Two steel plates carry the gear shafts of a small gearbox. Design the piece that holds them apart and in line.

The plates are 1.5 mm thick and their inner faces must stand 20 mm apart. Where your part goes, both have a reamed 4.5 mm hole with a 0.2 mm chamfer, on one common axis. An M3 x 6 pan-head screw comes in through each plate from outside. The shaft bearings sit in the same plates, so any sideways shift between the plates tilts the shafts: keep it to a few hundredths of a millimetre. The nearest gear sweeps past 6.5 mm from your axis. Grease and some dust. 12,000 a year.

Screws in clearance holes would not line the plates up, so the post does it with its own ends. Each has a 4.48 mm spigot in the 4.5 mm reamed hole, 0.02 mm of play.

The spigot is 1.3 mm long, 0.2 mm less than the plate. The screw's head therefore clamps the plate against the post's shoulder and not the spigot's tip. The shoulders are 20 mm apart and set the distance.

The body is 6 mm across. That gives the plates a shoulder outside the chamfered hole and stays 3.5 mm away from the nearest gear. Each end is tapped M3, 6.6 mm deep, for a screw that enters 5.8 mm.

It is all round and concentric, so it is turned from bar. Brass C360 cuts and taps quickly, and its strength is ample here.

The part in build123d (millimetres):

```python
"""Post."""

from build123d import *

UP = (0, 0, 1)
DOWN = (0, 0, -1)
COARSE = {2: 0.4, 2.5: 0.45, 3: 0.5, 4: 0.7}
post_length = 20
post_d = 6
post_spigot = (4.5, 1.3)  # sets the two plates in line


def outline(plane, points, rounds=()):
    """A polygon; rounds lists (corner, radius)."""
    with BuildSketch(plane) as sketch:
        Polygon(*points, align=None)
        for corner, radius in rounds:
            fillet(sketch.vertices().sort_by_distance((*corner, 0))[0], radius)
    return sketch.sketch


def section(points, rounds=()):
    """Half of a round piece's section, in (radius, z)."""
    return outline(Plane.XZ, points, rounds)


def hole(at, along, d, depth, **finish):
    return {"at": tuple(at), "along": tuple(along), "d": d, "depth": depth, **finish}


def tapped(at, along, size, depth):
    return hole(at, along, round(size - COARSE[size], 2), depth + 2 * COARSE[size], tap=size, tap_depth=depth)


def drilled(holes):
    """The room that the holes take."""
    rooms = []
    for h in holes:
        r, depth = h.get("ream", h["d"]) / 2, h["depth"]
        mouth = [(h["tap"] / 2, -0.5), (h["tap"] / 2, h["tap_depth"]), (r, h["tap_depth"])] if "tap" in h else [(r, -0.5)]
        if "countersink" in h:
            mouth = [(h["countersink"] / 2 + 0.5, -0.5), (r, h["countersink"] / 2 - r)]
        with BuildPart() as room:
            revolve(section([(0, -0.5), *mouth, (r, depth), (0, depth + 0.6 * r)]), Axis.Z)
        rooms.append(Plane(h["at"], z_dir=h["along"]) * room.part)
    return rooms


def post_holes():
    return [tapped((0, 0, -post_spigot[1]), UP, 3, 6.6), tapped((0, 0, post_length + post_spigot[1]), DOWN, 3, 6.6)]


def post_line():
    r, length = post_spigot[0] / 2 - 0.01, post_spigot[1]
    return stepped([(r, -length, 0), (post_d / 2, 0, post_length), (r, post_length, post_length + length)], 0.2)


def stepped(steps, chamfer=0.3):
    """The outer line of a turned piece, with a lead-in at both ends."""
    points = [p for r, low, high in steps for p in ((r, low), (r, high))]
    (r0, z0), (r1, z1) = points[0], points[-1]
    return [(r0 - chamfer, z0), (r0, z0 + chamfer), *points[1:-1], (r1, z1 - chamfer), (r1 - chamfer, z1)]


holes = post_holes()

line = post_line()
with BuildPart() as part:
    revolve(section([(0, line[0][1]), *line, (0, line[-1][1])]), Axis.Z)
    add(drilled(holes), mode=Mode.SUBTRACT)

result = part.part
```
